Positions are in mm from the rod's front tip.

- Carries the force of a 40 mm air cylinder's piston to the machine: 1,508 N push, 1,267 N pull.
- Front end: M12 x 1.25 up to a shoulder at 24; a nut must run right up to it. Behind it, flats for a 13 mm spanner, ending before 34, where the wiper rests with the rod drawn in.
- Runs in a 16.01 mm bronze bush and a 16 mm polyurethane seal.
- Rear end: a stack 35 mm long with an 11 mm bore sits against a shoulder at 212.5. A nut with an M10 x 1 thread, 15 mm deep, clamps it at 20 N m, about 10 kN. An 11 x 1.5 mm O-ring in the stack, at 215.5 to 217.5, seals on the rod.
- With the rod extended, 50 N acts across the tip, 179 mm ahead of the bush.
- Splashes; unlubricated air; 10 million double strokes.
- 10,000 a year.

Seal and bush need a smooth face that splashes don't rust, so the rod is stainless 420, turned, then ground between centres and polished to 15.97 mm. Both ends keep their centre holes for this. The side force bends it with 50 x 179 / 402 = 22 MPa.

Behind the front thread a 10.4 mm neck lies below the thread's root, so a nut reaches the shoulder. The flats are 12.9 mm across and run out in 30° ramps, which lift the seal's lips at assembly. They end 0.8 mm before the wiper.

At the rear, a 10.96 mm journal, turned smooth for the O-ring, centres the stack. It ends 0.5 mm short of the stack's end, so the nut clamps the stack and not the journal. The M10 x 1 stud starts with an 8.75 mm relief, the weakest section: 10 kN / 60.1 mm² = 166 MPa. The rod is 261 mm long.

CAD program (CadQuery, mm):

```python
"""Piston rod."""

import math
import cadquery as cq

STROKE = 125
BODY = 105 + STROKE  # ISO 6431, over both mounting faces
BREAK = 0.3
ROD_D = 15.97  # 16 f8
ROD_THREAD = 12
ROD_THREAD_LENGTH = 24
ROD_NECK_D, ROD_NECK, ROD_NECK_CONE = 10.4, 2.5, 1.5  # the thread's run-out lies below its root, so that a nut runs up to the shoulder
ROD_OUT = 30  # from the front face to the shoulder, drawn in
ROD_FLATS = 12.9  # 13 h12, for a spanner to ISO 691
ROD_FLAT_LENGTH, ROD_RAMP_ANGLE = 6.5, 30  # the flats run out in ramps that lift the seal's lips and end short of the wiper
ROD_LEAD, ROD_FRONT_LEAD, THREAD_CHAMFER = 1, 1.5, 1
JOURNAL_D = 10.96
STUD_THREAD = 10
STUD_LENGTH = 14
STUD_RELIEF_D, STUD_RELIEF, STUD_DRAW = 8.75, 2.5, 0.5
CENTRE_D, CENTRE_ANGLE = 2.5, 60  # in both ends, for the tailstock and the grinder
CENTRE_DEPTH = CENTRE_D / 2 / math.tan(math.radians(CENTRE_ANGLE / 2))
PISTON_FLANGE = 2.5
PISTON_LAND = 1.5
LIP_GROOVE_WIDTH = 3.5
GUIDE_GROOVE_WIDTH = 6.5
MAGNET_WIDTH = 6
MAGNET_GAP = 1.5
WASHER_THICKNESS = 3
SLEEVE_FLANGE = 3
PISTON_BODY = 2 * (PISTON_FLANGE + LIP_GROOVE_WIDTH + PISTON_LAND) + GUIDE_GROOVE_WIDTH
PISTON_LENGTH = PISTON_BODY + MAGNET_GAP + MAGNET_WIDTH
STACK = PISTON_LENGTH + WASHER_THICKNESS
PISTON_FRONT = (STROKE - STACK) / 2
ROD_TIP = -BODY / 2 - ROD_OUT - ROD_THREAD_LENGTH
ROD_SHOULDER = PISTON_FRONT - SLEEVE_FLANGE - ROD_TIP  # this and the next two: from the rod's tip
JOURNAL_END = ROD_SHOULDER + SLEEVE_FLANGE + STACK - STUD_DRAW
ROD_LENGTH = JOURNAL_END + STUD_LENGTH


def rise(length, angle):
    return length * math.tan(math.radians(angle))


ROD_RUN_OUT = [(ROD_THREAD / 2, ROD_THREAD_LENGTH - ROD_NECK - ROD_NECK_CONE), (ROD_NECK_D / 2, ROD_THREAD_LENGTH - ROD_NECK), (ROD_NECK_D / 2, ROD_THREAD_LENGTH)]
ROD_FRONT_END = [(ROD_THREAD / 2 - THREAD_CHAMFER, 0), (ROD_THREAD / 2, THREAD_CHAMFER), *ROD_RUN_OUT,
                 (ROD_D / 2 - rise(ROD_FRONT_LEAD, ROD_RAMP_ANGLE), ROD_THREAD_LENGTH), (ROD_D / 2, ROD_THREAD_LENGTH + ROD_FRONT_LEAD)]
ROD_REAR_END = [(ROD_D / 2, ROD_SHOULDER - BREAK), (ROD_D / 2 - BREAK, ROD_SHOULDER),
                (JOURNAL_D / 2, ROD_SHOULDER), (JOURNAL_D / 2, JOURNAL_END - ROD_LEAD), (STUD_THREAD / 2, JOURNAL_END),
                (STUD_RELIEF_D / 2, JOURNAL_END), (STUD_RELIEF_D / 2, JOURNAL_END + STUD_RELIEF), (STUD_THREAD / 2, JOURNAL_END + STUD_RELIEF),
                (STUD_THREAD / 2, ROD_LENGTH - THREAD_CHAMFER), (STUD_THREAD / 2 - THREAD_CHAMFER, ROD_LENGTH)]

flat, flat_end, beyond = ROD_FLATS / 2, ROD_THREAD_LENGTH + ROD_FLAT_LENGTH, ROD_D - ROD_FLATS
ramped_flat = [(flat, ROD_THREAD_LENGTH), (flat + beyond, ROD_THREAD_LENGTH), (flat + beyond, flat_end + rise(beyond, 90 - ROD_RAMP_ANGLE)), (flat, flat_end)]
flat_cut = cq.Workplane("XZ").polyline(ramped_flat).close().extrude(ROD_D, both=True)

rod = (
    cq.Workplane("XZ")
    .polyline([(0, CENTRE_DEPTH), (CENTRE_D / 2, 0), *ROD_FRONT_END, *ROD_REAR_END, (CENTRE_D / 2, ROD_LENGTH), (0, ROD_LENGTH - CENTRE_DEPTH)])
    .close()
    .revolve(360, (0, 0, 0), (0, 1, 0))
    .cut(flat_cut)
    .cut(flat_cut.mirror("YZ"))
)

result = rod
```
